On a small folding drone, the steel top of the left rear arm's hinge lies open on a flat deck beside the body. This part hides and shields it. Heights are from the deck, positions from the hinge axis. The deck ends 5.0 mm outboard of the axis and 9.9 mm ahead of it, or 11.1 mm ahead beside the flank.

- Cover a disc 6.1 mm across, whose rivet head reaches 1.9 mm high.
- Cover its ear too, which points to the tail: 4.6 mm wide and 1.5 mm high, it ends 10.1 mm from the axis and carries a screw head 2.7 mm across, 7.8 mm from the axis and 2.7 mm high.
- Close against the body's flank, 5.1 mm inboard of the axis at the deck and leaning outward by about 3°. From 9.6 mm behind the axis it turns inboard by about 39°. A recess for the battery's latch cuts its top edge down to 8.9 mm above the deck at 4.5 mm behind the axis, 4.8 mm at 9.5 mm and nothing at 13 mm.
- Stay under 15 mm high: a folded motor passes above.
- Come off for hinge service without damage to the deck.
- It carries no load. Outdoor use, dry, 0 to 40 °C.
- 100,000 a year.

Nothing presses on this piece, so it is a thin cover: an injection-moulded PC-ABS shell with a 1.0 mm wall, open underneath and toward the body. One pull of the mould forms it, since the sides lean inward from the deck up.

The footprint runs from about 11 mm ahead of the hinge axis to 12 mm behind it, which takes in the ear and its screw. The roof climbs toward the body by 0.7 mm per millimetre and meets the flank about 10 mm above the deck. That clears the screw head and leaves about 5 mm under the folded motor.

As far as 9.6 mm behind the axis, the inboard edge is cut to the flank's own surface with a gap of 0.03 mm, so the joint reads as a line. At the front, the outer side and the rear the bottom rim lies on the deck, where peelable adhesive can hold it.

The front and outer rims keep 0.1 to 0.6 mm inside the deck's edge. With its foot 2.3 mm further forward, the front wall would hang up to 2.1 mm ahead of that edge and leave a slit up to 0.9 mm wide underneath. The outer wall, 0.8 mm further out, would overhang by 0.6 mm.

The flank alone would leave the inboard edge open in two places: a slit 1.0 mm wide at the rear wall, where the flank turns away, and a hole 1.3 mm high under the roof, at the latch's recess. A web about 1 mm thick closes both. It runs along this edge from 4 mm behind the axis to the rear wall and from the roof down to the deck. It leans with the flank, so it leaves the mould in the same pull, and it clears the ear by over 1 mm.

The part in build123d (millimetres):

```python
"""Left shoulder cap, in the drone's own coordinates: the deck is at z = 19.7 and the hinge axis at x = 29.0, y = 37.5.
+x points outboard, +y to the tail and +z up."""

import math
from functools import cache
from build123d import *

WALL = 1.0
HULL = [
    (-57, 55.6, 20.4, 57.0, 0.1, 24.6, 54.2, 22.6, 43.0, 20.0, 39.0, 38.0),
    (-48, 60.0, 20.3, 61.9, 0.35, 27.6, 57.4, 23.2, 30.0, 20.2, 26.5, 23.5),
    (-36, 64.6, 20.2, 66.7, 0.35, 28.7, 58.9, 23.3, 19.0, 17.5, 14.0, 10.8),
    (-21, 66.9, 20.0, 69.3, 0.2, 28.9, 58.2, 23.6, 15.5, 15.0, 7.0, 6.2),
    (-6, 66.0, 19.6, 67.2, 0.1, 28.4, 56.5, 23.6, 15.0, 15.0, 5.8, 5.6),
    (10, 63.0, 19.0, 63.2, 0.0, 27.5, 54.0, 23.6, 11.6, 18.6, 5.4, 5.2),
    (22, 59.9, 18.3, 59.8, 0.0, 26.6, 51.8, 23.5, 9.2, 21.0, 4.7, 4.55),
    (36, 56.0, 17.5, 55.6, 0.0, 25.6, 49.2, 23.3, 9.0, 21.2, 4.65, 4.5),
    (62, 48.8, 14.8, 48.3, 0.0, 24.0, 44.0, 23.0, 9.0, 21.2, 4.65, 4.5),
]
HULL_PLAN = [(34, -70), (34, 32), (24.5, 44.5), (14.2, 57.4)]  # the tail's corners are cut off
DECK_Z = 19.7


def soft(points, cuts):
    """A closed outline through points whose corners are rounded over the lengths in cuts (0: sharp)."""
    points = [Vector(p) for p in points]
    cuts = cuts if isinstance(cuts, (list, tuple)) else [cuts] * len(points)
    ends = []
    for k, (p, cut) in enumerate(zip(points, cuts)):
        ways = points[k - 1] - p, points[(k + 1) % len(points)] - p
        ends.append([p + w.normalized() * min(cut, 0.47 * w.length) for w in ways])
    edges = []
    for k, (p, cut) in enumerate(zip(points, cuts)):
        if cut:
            edges.append(Edge.make_bezier(ends[k][0], p, ends[k][1]))
        edges.append(Edge.make_line(ends[k][1], ends[(k + 1) % len(points)][0]))
    return Wire(edges)


def inset(points, by):
    """The corners of a polygon whose sides are moved in by so much (one number, or one for each side)."""
    count = len(points)
    by = by if isinstance(by, list) else [by] * count
    sense = math.copysign(1, sum(a[0] * b[1] - a[1] * b[0] for a, b in zip(points, points[1:] + points[:1])))
    normals = [Vector(a[1] - b[1], b[0] - a[0]).normalized() * sense for a, b in zip(points, points[1:] + points[:1])]
    out = []
    for k, p in enumerate(points):
        m, n, u, v = normals[k - 1], normals[k], by[k - 1], by[k]
        sine = m.cross(n).Z
        even = (m + n) * ((u + v) / 2 / (1 + m.dot(n)))
        odd = Vector(m.Y + n.Y, -m.X - n.X) * ((u - v) / 2 * sine / max(sine * sine, 0.3))
        out.append((p[0] + even.X + odd.X, p[1] + even.Y + odd.Y))
    return out


def both(half):
    """A half outline at x > 0, with its mirror image."""
    return list(half) + [(-x, y) for x, y in reversed(half) if x]


def fair(rows, count):
    """Rows at even steps of their first number, on curves that pass through the given ones and never overshoot."""
    rates = [[(v - u) / (b[0] - a[0]) for u, v in zip(a, b)] for a, b in zip(rows, rows[1:])]
    slopes = [rates[0], *([2 * p * q / (p + q) if p * q > 0 else 0 for p, q in zip(a, b)] for a, b in zip(rates, rates[1:])), rates[-1]]
    out = []
    for i in range(count):
        s = rows[0][0] + (rows[-1][0] - rows[0][0]) * i / (count - 1)
        k = max(j for j in range(len(rows) - 1) if rows[j][0] <= s + 1e-9)
        h = rows[k + 1][0] - rows[k][0]
        t = (s - rows[k][0]) / h
        out.append([(1 + 2 * t) * (1 - t) ** 2 * a + t * (1 - t) ** 2 * h * p + t * t * (3 - 2 * t) * b + t * t * (t - 1) * h * q
                    for a, b, p, q in zip(rows[k], rows[k + 1], slopes[k], slopes[k + 1])])
    return out


def sculpt(axis, sections, cuts, wall=0.0, ruled=False):
    """A loft along an axis through (station, polygon) sections with rounded corners; with wall, the room inside it."""
    wires = []
    for k, (at, points) in enumerate(sections):
        if wall:
            (a, before), (b, after) = sections[max(k - 1, 0)], sections[min(k + 1, len(sections) - 1)]
            depths = []
            for i in range(len(points)):
                j = (i + 1) % len(points)
                normal = Vector(points[i][1] - points[j][1], points[j][0] - points[i][0]).normalized()
                drift = (Vector(after[i]) + Vector(after[j]) - Vector(before[i]) - Vector(before[j])) / (2 * (b - a))
                depths.append(wall * math.hypot(1, drift.dot(normal)))
            points = inset(points, depths)
        wires.append(soft([lift(axis, at, p) for p in points], [c and max(c - 0.6 * wall, 0.3) for c in cuts]))
    return Solid.make_loft(wires, ruled)


def lift(axis, at, p):
    return {"x": (at, p[0], p[1]), "y": (p[0], at, p[1]), "z": (p[0], p[1], at)}[axis]


def prism(axis, points, start, end, cut=0, draft=0.0):
    """A polygon drawn out along an axis; with draft it narrows from start to end."""
    points = list(points)
    if not draft:
        return Solid.extrude(Face(soft([lift(axis, start, p) for p in points], cut)), lift(axis, end - start, (0, 0)))
    narrow = inset(points, abs(end - start) * math.tan(math.radians(draft)))
    return Solid.make_loft([soft([lift(axis, at, p) for p in ring], cut) for at, ring in ((start, points), (end, narrow))], True)


def block(x0, x1, y0, y1, z0, z1):
    return Solid.make_box(abs(x1 - x0), abs(y1 - y0), abs(z1 - z0), Plane((min(x0, x1), min(y0, y1), min(z0, z1))))


@cache
def hull(wall=0.0):
    sections = []
    for y, deck, rx, rz, sag, sx, sz, fx, fz, bx, bz, keel in fair(HULL, 17):
        half = [(7, deck), (rx - 3.6, deck - 0.3), (rx, rz), ((rx + sx) / 2 - sag, (rz + sz) / 2 - sag), (sx, sz), (fx, fz), (bx, bz), (7, keel)]
        sections.append((y, both(half)))
    cuts = [4, 1.6, 1.5, 2.2, 1.9, 2.2, 2.6, 3.2]
    solid = sculpt("y", sections, cuts + cuts[::-1], wall) & prism("z", inset(both(HULL_PLAN), wall - 1.7), 0, 75, [0, 0, 2, 2.5, 2.5, 2, 0, 0], 2)
    into_tail = prism("x", inset([(42, 3.2), (51.8, 5.8), (51.8, 30), (70, 30), (70, 3.2)], -wall), -40, 40)
    return solid.cut(into_tail, block(-40, 40, -70, wall - 55.6, 0, 70))


@cache
def shoulder_cap_skin(wall=0.0):
    cuts = [0, 4.5, 4, 3, 0]
    base = inset([(22, 25.9), (33.6, 29.6), (33.9, 37), (33.2, 48.2), (22, 50.2)], wall)  # keeps inside the deck's edge
    crown = inset([(22, 32), (31.6, 32), (32, 38), (31, 45), (22, 44)], wall * 0.6)
    rings = [soft([(x, y, DECK_Z - wall) for x, y in base], cuts), soft([(x, y, DECK_Z + 2.2 - 0.3 * wall) for x, y in inset(base, 0.25)], cuts),
             soft([(x, y, 24.6 + 0.7 * (31.6 - x) - 1.25 * wall) for x, y in crown], [c * 0.6 for c in cuts])]
    return Solid.make_loft(rings, True)


@cache
def make_shoulder_cap_left():
    inboard = lambda x, y: prism("z", [(0, y), (x, y), (x, 60), (0, 60)], DECK_Z + 12, DECK_Z - 2, 0, 3)  # its outer side leans with the flank
    web = inboard(25.4, 41.4)  # closes the edge at the latch's recess and at the rear wall
    with BuildPart() as cap:
        add(shoulder_cap_skin())
        add([shoulder_cap_skin(WALL).cut(web), hull(-0.03), inboard(24.2, 0)], mode=Mode.SUBTRACT)
    return cap.part


result = make_shoulder_cap_left()
```
